A hot bimetal trips a breaker by pushing a lever, but after a short circuit it bends on when the lever is already at its stop. This part goes between them and gives way. It turns on the lever's 3 mm trunnion, the datum, within the lever's 9 mm width; the lever's own cheek fills the last 1.7 on one side. A compression spring 5 across stands on the lever at x = -3.9, y = 9.2. It is 6.6 long at rest, pushes with 5.6 N and must not slip sideways. The lever's horn has a stop face at x = 1.6, up to y = 4.9. The bimetal's screw pushes toward -x at y = 10. Yield needed: 16°; there a lip on the lever, above the spring from y = 11.9 to 13.4, stops this part. 45,000 a year.

Until the lever stops, the two must move as one, so the spring holds this part against the horn. At the screw the preload is worth 5.6 × 9.2 / 10 = 5.2 N; below that nothing gives.

It is moulded in glass-polyester, which doesn't soften near a hot bimetal. A cheek 1.7 thick carries the eye, 3.2 for the 3 mm trunnion, on the side that the lever leaves free.

From the cheek a web runs across the width. A pocket 1.2 deep in it seats the spring's end at x = 2.7, with 1.4 of wall behind, and its rim keeps the spring from walking on three sides. The fourth is open for the mould; on that side the lever's cheek, 0.3 from the coils, guides the spring as far as the pocket, at x = 1.5. The last 1.2 lies bare there, held only by the spring's own push and the coils next to it. A foot reaches down behind the horn and stops at x = 1.6.

A rounded nose at y = 10 stands 0.3 proud of the web, so the screw always touches at the same height. Everything draws in one direction from the cheek's face, and the mould needs no slides.

The part in FreeCAD (millimetres):

```python
"""Trip tappet. It turns on the trip lever's trunnion, and the calibration screw pushes its nose. The spring's preload is well above what it takes to turn the lever, so tappet and lever move as one
until the lever is at its stop; then the tappet gives way, and a bimetal that a short circuit has heated bends on without taking a set."""

import math
import FreeCAD as App
import Part
from FreeCAD import Vector

DRAFT = 0.6
FENCE_R = 0.4
SLOT_PLAY = 0.15
SIDE_PLAY = 0.2
TRIP_AT = (24.5, 50.5)
TRIP_W = 9
TRIP_HUB_R = 3
TRIP_PIVOT = 3
TRIP_WALL = 1.4
TRIP_CHEEK = 1.7
TAIL_SEAT = -3.9
HORN_H = 4.9
TAPPET_L = 13.2
TAPPET_LIP = 1.2
TAPPET_NOSE = 0.3
TAPPET_NOSE_R = 1.5
OVER_Y = 9.2
OVER_SPRING = (5, 0.5)
OVER_SPRING_L = 6.6
SETTING_Y = 60.5


def turned(point, angle, origin=(0, 0)):
    """The point turned by the angle, then counted from the origin."""
    c, s = math.cos(math.radians(angle)), math.sin(math.radians(angle))
    return origin[0] + c * point[0] - s * point[1], origin[1] + s * point[0] + c * point[1]


def heading(a, b):
    return math.degrees(math.atan2(b[1] - a[1], b[0] - a[0]))


def lean(depth, draft=DRAFT):
    """What a drafted face loses over that depth."""
    return depth * math.tan(math.radians(draft))


def patch(x0, x1, y0, y1, left, right, z=0, inset=0):
    """A rectangle with one corner radius on its left and one on its right; 0 is a sharp corner."""
    x0, x1, y0, y1 = x0 + inset, x1 - inset, y0 + inset, y1 - inset
    left, right = max(left - inset, 0), max(right - inset, 0)
    return belt(
        ((x0 + left, y0 + left), left),
        ((x1 - right, y0 + right), right),
        ((x1 - right, y1 - right), right),
        ((x0 + left, y1 - left), left),
        z=z,
    )


def belt(*wheels, z=0, inset=0):
    """The outline that lies taut round circles, given anticlockwise as (centre, radius)."""
    wheels = [(centre, r - inset) for centre, r in wheels]
    pairs = list(zip(wheels, wheels[1:] + wheels[:1]))
    ways = [heading(a, b) - math.degrees(math.acos((ra - rb) / math.dist(a, b))) for (a, ra), (b, rb) in pairs]
    edges = []
    for ((a, ra), (b, rb)), way, onward in zip(pairs, ways, ways[1:] + ways):
        start, end = turned((ra, 0), way, a), turned((rb, 0), way, b)
        edges.append(Part.makeLine(Vector(*start, z), Vector(*end, z)))
        if rb > 0:
            edges.append(Part.makeCircle(rb, Vector(*b, z), Vector(0, 0, 1), way, way + (onward - way) % 360))
    return Part.Wire(edges)


def drafted(outline, sizes, z0, z1):
    """A moulded feature: the outline lies at z0 and narrows toward z1."""
    wide = outline(*sizes, z=z0)
    narrow = outline(*sizes, z=z1, inset=lean(abs(z1 - z0)))
    return Part.makeLoft([wide, narrow] if z0 < z1 else [narrow, wide], True, True)


TRIP_SIDE, TRIP_INSIDE = TRIP_W / 2, TRIP_W / 2 - TRIP_CHEEK
HORN_X, TAPPET_SEAT = TRIP_HUB_R - TRIP_WALL, TAIL_SEAT + OVER_SPRING_L
OVER_LOW, OVER_HIGH = OVER_Y - OVER_SPRING[0] / 2 - SLOT_PLAY, OVER_Y + OVER_SPRING[0] / 2 + SLOT_PLAY
TAPPET_FACE, SETTING_ARM = TAPPET_SEAT + TRIP_WALL, SETTING_Y - TRIP_AT[1]

toe, lip, instep, edge = HORN_X - TRIP_WALL, TAPPET_SEAT - TAPPET_LIP, HORN_H + SIDE_PLAY, TRIP_INSIDE - SIDE_PLAY

cheek = drafted(belt, (((0, 0), TRIP_HUB_R), ((lip, OVER_Y), TAPPET_FACE - lip - FENCE_R)), -TRIP_SIDE, -TRIP_INSIDE)
foot = drafted(patch, (toe, HORN_X + lean(TRIP_W), TRIP_HUB_R + SIDE_PLAY, OVER_Y, FENCE_R, FENCE_R), -TRIP_SIDE, edge)
web = drafted(patch, (lip, TAPPET_FACE, instep, TAPPET_L, 0, TAPPET_NOSE_R), -TRIP_SIDE, edge)
nose = Part.makeCone(
    TAPPET_NOSE_R,
    TAPPET_NOSE_R - lean(TRIP_SIDE + edge),
    TRIP_SIDE + edge,
    Vector(TAPPET_FACE + TAPPET_NOSE - TAPPET_NOSE_R, SETTING_ARM, -TRIP_SIDE),
)
tappet = cheek.multiFuse([foot, web, nose]).removeSplitter()

slot = drafted(
    patch,
    (TAIL_SEAT, TAPPET_SEAT + lean(edge), OVER_LOW, OVER_HIGH, FENCE_R / 2, FENCE_R / 2),
    edge,
    -TRIP_INSIDE,
)
bore_r = (TRIP_PIVOT + SIDE_PLAY) / 2
bore = Part.makeCone(bore_r - lean(TRIP_CHEEK), bore_r, TRIP_CHEEK, Vector(0, 0, -TRIP_SIDE))
tappet = tappet.cut(slot).cut(bore).removeSplitter()

result = tappet
Part.show(result)
```
